An M2 pan-head screw has to hold a plastic carrier with soft gaskets under it down on an aluminium plate. Tightened to 0.15 N m, it must not crush the soft layers or bend the carrier. Your part takes the screw's force past them.

Heights are from the plate's face. The plate has a seat 3.4 mm across and 0.5 mm deep. The carrier's hole is 3.7 mm, and its top, at 6.0 mm, must be held down against 73 N. The 4 mm screw head bears at 8.6 mm. Above the carrier lies silicone rubber with a 4 mm opening for the head and, under it, a pocket 4.8 mm across that reaches from the carrier's top up to 8.6 mm. The part is pushed in through that opening and must then stay in when the screw is out. Below the carrier's top, the gaskets' 3 mm holes should grip it.

We use 8,000 a year, in workshop air with wet cleaning.

The screw pulls about 0.15 / (0.2 x 0.002) = 375 N, and all of it should go through metal. I turn the sleeve from stainless 303, which cuts freely and stands wet cleaning.

It is 9.1 mm long: 8.6 mm up to the head and 0.5 mm down in the seat. The shank is 3.3 mm, so it drops into the 3.4 mm seat, clears the carrier and still stretches the gaskets' 3 mm holes. The bore is 2.1 mm for the M2 screw. At the chamfered foot, the weakest section, 3.6 mm² carries about 104 MPa.

A 4.8 mm flange, 2.6 mm high, starts at the carrier's top. It overlaps the 3.7 mm hole by 0.55 mm all round, so 73 N presses on 7.3 mm² with 10 MPa. It is also 0.8 mm wider than the opening in the rubber, which stretches to let it in and then keeps it. A chamfer of 0.15 mm at the foot eases the way into the gaskets and the seat. The one on top only breaks the edge there. The flange's lower edge, which leads through the rubber, has no chamfer and must be well deburred, so that it doesn't cut the opening.

CAD program (CadQuery, mm):

```python
"""Spacer sleeve, standing on its foot: z = 0 is the floor of the seat, 0.5 mm below the plate's face."""

import cadquery as cq

BASE_H, PLATE_T = 13, 6
TILE_T = 4.5
PAD_H = 0.8
HEAD_SINK = 1.2
SKIRT_H = 1.5
BACKING_T = 4.5
SLEEVE_D = 3.3
SLEEVE_BORE = 2.1
SLEEVE_CHAMFER = 0.15
FLANGE_D, SLEEVE_SEAT = 4.8, 0.5  # the flange holds the carrier down and lies captive under the rubber, the foot stands in the plate
PORT_Z = BASE_H / 2
HEX_CORNERS = 16.6
BASE_Z = HEX_CORNERS / 2 - PORT_Z
PLATE_Z = BASE_Z + BASE_H
PLATE_TOP = PLATE_Z + PLATE_T
TILE_Z = PLATE_TOP + BACKING_T
HEAD_Z = TILE_Z + TILE_T + PAD_H - HEAD_SINK
BACKING_H = BACKING_T + SKIRT_H
SLEEVE_L = HEAD_Z - PLATE_TOP + SLEEVE_SEAT
FLANGE_T = SLEEVE_L - SLEEVE_SEAT - BACKING_H

sleeve = (
    cq.Workplane("XY")
    .circle(SLEEVE_D / 2)
    .extrude(SLEEVE_L - FLANGE_T)
    .faces(">Z")
    .workplane()
    .circle(FLANGE_D / 2)
    .extrude(FLANGE_T)
    .faces("<Z or >Z")
    .edges()
    .chamfer(SLEEVE_CHAMFER)
    .faces(">Z")
    .workplane()
    .hole(SLEEVE_BORE)
)

result = sleeve
```
